A spring in the barrel of an axial piston pump holds the piston shoes on their tilting plate, and this part passes its 480 N to the ring that retains the shoes while that ring tilts by up to 15 degrees about a pivot on the shaft axis. The ring has a spherical socket of 22.03 mm radius centred on the pivot, reaching from 2.5 to 9.5 mm ahead of it along the ring's own axis. Three 3 mm pins at 20.5 mm radius push from behind, ending 4.5 mm behind the pivot; the barrel's 37.4 mm nose reaches 7 mm ahead of it, the shaft's spline, module 1 with 30 teeth and a pressure angle of 25 degrees, ends 13.7 mm ahead, and the tilting plate stays 24 mm from the pivot. It turns in oil at up to 1,750 r/min, must follow wear of the shoes along the shaft, and 1,500 are needed a year.

A ring that tilts about a point needs a ball centred on that point, but the barrel's nose already fills the middle. The part is therefore a hollow cap with an outside of 22 mm radius, turned from 16MnCr5, case-hardened and ground, since the socket rubs on it at every turn.

The ball starts 4.5 mm behind the pivot. At full tilt the socket reaches only 3.3 mm behind, so it does not run over the rear edge. That edge is also the face on which the three pins push.

The 37.8 mm bore clears the nose, and its floor stays 1 mm ahead of it, so the spring's force goes to the ring and not back into the barrel. In front of the floor, 5 mm of spline turns the cap with the shaft and lets it slide forward as the shoes wear. That is short, but it carries only friction. The bore's inner corner is bevelled, which leaves 1.8 mm of wall under the ball there.

The part in FreeCAD (millimetres):

```python
"""Ball guide. A cap over the barrel's nose, splined to the shaft ahead of it."""

import math
import FreeCAD as App
import Part
from FreeCAD import Vector

GUIDE_R, GUIDE_BACK, GUIDE_FLOOR, GUIDE_FRONT, GUIDE_BORE = 22, -4.5, 8, 13, 37.8
MODULE = 1
TEETH = 30
PRESSURE_ANGLE = 25


def polar(radius, angle):
    return Vector(radius * math.cos(math.radians(angle)), radius * math.sin(math.radians(angle)), 0)


def spline_points(inner, outer, backlash):
    """Root, pitch and tip points of each involute flank."""
    pitch_r, angle = MODULE * TEETH / 2, math.radians(PRESSURE_ANGLE)

    def half_tooth(r):
        local = math.acos(pitch_r * math.cos(angle) / r)
        return math.degrees((math.pi * MODULE / 2 - backlash) / (2 * pitch_r) + math.tan(angle) - angle - math.tan(local) + local)

    flank = (inner, pitch_r, outer)
    return [[polar(r, 360 * k / TEETH + side * half_tooth(r)) for r in flank[::-side]] for k in range(TEETH) for side in (-1, 1)]


def spline_face(flanks):
    edges = []
    for flank, following in zip(flanks, flanks[1:] + flanks[:1]):
        edges.append(Part.Arc(*flank).toShape())
        edges.append(Part.LineSegment(flank[-1], following[0]).toShape())
    return Part.Face(Part.Wire(edges))


SPLINE_D = MODULE * (TEETH + 2)
HUB_BORE = MODULE * (TEETH - 2) + 0.5
HUB_TEETH = spline_points(HUB_BORE / 2 - 0.1, SPLINE_D / 2 + 0.15, 0)


def on_ball(radius, z):
    return Vector(math.sqrt(radius**2 - z**2), 0, z)


GUIDE_INSIDE = [Vector(GUIDE_BORE / 2, 0, GUIDE_BACK), Vector(GUIDE_BORE / 2, 0, GUIDE_FLOOR - 1),
                Vector(GUIDE_BORE / 2 - 1, 0, GUIDE_FLOOR), Vector(HUB_BORE / 2 + 1, 0, GUIDE_FLOOR),
                Vector(HUB_BORE / 2, 0, GUIDE_FLOOR + 0.5), Vector(HUB_BORE / 2, 0, GUIDE_FRONT)]

back, front = on_ball(GUIDE_R, GUIDE_BACK), on_ball(GUIDE_R, GUIDE_FRONT)
ball = Part.Arc(back, on_ball(GUIDE_R, 0), front).toShape()
inside = Part.makePolygon([front, *GUIDE_INSIDE[::-1], back])
section = Part.Face(Part.Wire([ball] + inside.Edges))

guide = section.revolve(Vector(0, 0, 0), Vector(0, 0, 1), 360)
guide = guide.cut(spline_face(HUB_TEETH).extrude(Vector(0, 0, GUIDE_FRONT + 1)))

result = guide
Part.show(result)
```
